A laser cutter stands on two hollow pedestals, each with an access opening of 732 x 166 in its outer wall. The door should lift out completely and sit flush. From the opening's middle and lower edge, a frame offers a shelf at height 0 with 6 mm holes at ±306, 10 behind the outer face. Behind it, a stop lip 20 in from that face reaches 10 into the opening above and below, with a 2 mm inside bend radius at its root. Two bought quarter-turn locks need cut-outs of 62 x 20 and M3 screws 74 apart; their cams reach 36 from the lock's centreline. No load but handling. Six hundred a year.

Lifting out rules out fixed hinges, and pegs are simpler than lift-off ones, so the door stands on the shelf and two locks hold its top. It is a shallow pan of 1.5 mm DC01, 728 x 164, which leaves 2 mm round the sides and above. The flanges make the thin sheet stiff and bring its edge back to the stop lip.

The upper flange is 20 deep and meets the lip. The lower one is 18, because it rests on the shelf and would otherwise ride up on the frame's bend radius. It has two 4 mm holes at ±306 for clinched pegs, which drop into the shelf.

The locks sit 38 below the upper edge, at 126. Their cams then reach 162, and the lip starts at 156, so each cam grips 6. Laser and brake need no tooling for this size. Outer edges are broken 0.3 before folding, then powder coated.

The part in CadQuery (millimetres):

```python
"""Pedestal door. Origin on the outer face, at the middle of the opening's lower edge; y points up and z outward."""

import cadquery as cq

SHEET, THIN = 2.0, 1.5  # cabinet; doors and drawer. Each bend's inside radius is one thickness
DEPTH = 1760
MIDDLE = DEPTH / 2
GAP = 2  # round doors and lid
EDGE_BREAK = 0.3  # on the cut edges that a hand meets; fastener holes stay square, for what is clinched or clamped in them
DOOR_DEPTH = 20
PEG_INSET = 60
LEG_DOOR = (MIDDLE - 366, MIDDLE + 366, 160, 326)
LEG_LATCHES = (-178, 178)
LATCH_CUT = (62, 20)
LATCH_SCREWS = 74
LATCH_DROP = 38
SIDES = (-1, 1)
CLEAR = {3: 3.4, 4: 4.5, 5: 5.5, 6: 6.6}  # clearance holes


def folded(plane, axis, path, length, t=THIN):
    """A sheet folded down at both ends of its path, with its bends along the axis."""
    (a, a_end), (b, b_end) = path
    inside = [(b - t, b_end), (b - t, -t), (a + t, -t), (a + t, a_end)]
    return (
        plane.polyline([(a, a_end), (a, 0), (b, 0), (b, b_end), *inside])
        .close()
        .extrude(length)
        .edges(f"|{axis}")
        .edges(">>Z[-2]")
        .fillet(t)
        .edges(f"|{axis}")
        .edges(">Z")
        .fillet(2 * t)
    )


def latch_holes(points):
    return [(u + s * LATCH_SCREWS / 2, v) for u, v in points for s in SIDES]


def door_size(opening):
    """Half its length and its height; it stands on the frame."""
    return (opening[1] - opening[0]) / 2 - GAP, opening[3] - opening[2] - GAP


def latch_spots(opening, latches):
    return [(u, door_size(opening)[1] - LATCH_DROP) for u in latches]


def door(opening, latches):
    half, height = door_size(opening)
    bend, back = 2 * THIN, -DOOR_DEPTH
    spots = latch_spots(opening, latches)

    part = folded(
        cq.Workplane("YZ", origin=(bend - half, 0, 0)),
        "X",
        [(0, back + SHEET), (height, back)],
        2 * (half - bend),
    )
    sides = folded(
        cq.Workplane("XZ", origin=(0, height - bend, 0)),
        "Y",
        [(-half, back), (half, back)],
        height - 2 * bend,
    )
    latch_cuts = cq.Workplane("XY").pushPoints(spots).rect(*LATCH_CUT).extrude(-2 * THIN).edges("|Z").fillet(2)
    screws = cq.Workplane("XY").pushPoints(latch_holes(spots)).circle(CLEAR[3] / 2).extrude(-2 * THIN)
    pegs = (
        cq.Workplane("XZ")
        .pushPoints([(s * (half + GAP - PEG_INSET), -DOOR_DEPTH / 2) for s in SIDES])
        .circle(4 / 2)
        .extrude(-2 * THIN)
    )
    return part.union(sides).cut(latch_cuts).cut(screws).cut(pegs)


def brushed(blank):
    """The sheet with its cut edges broken on both faces; a pan's flanges end against each other, and these ends stay square."""
    # The flat blank passes through a deburring brush before it is folded, and that pass has no program
    # The flanges' free edges, and the latch cuts all round
    return (
        blank.edges()
        .filter(
            lambda e: e.Length() > DOOR_DEPTH
            and (e.Center().z < -DOOR_DEPTH / 2 or e.Length() < LATCH_CUT[0])
        )
        .chamfer(EDGE_BREAK)
    )


result = brushed(door(LEG_DOOR, LEG_LATCHES))
```
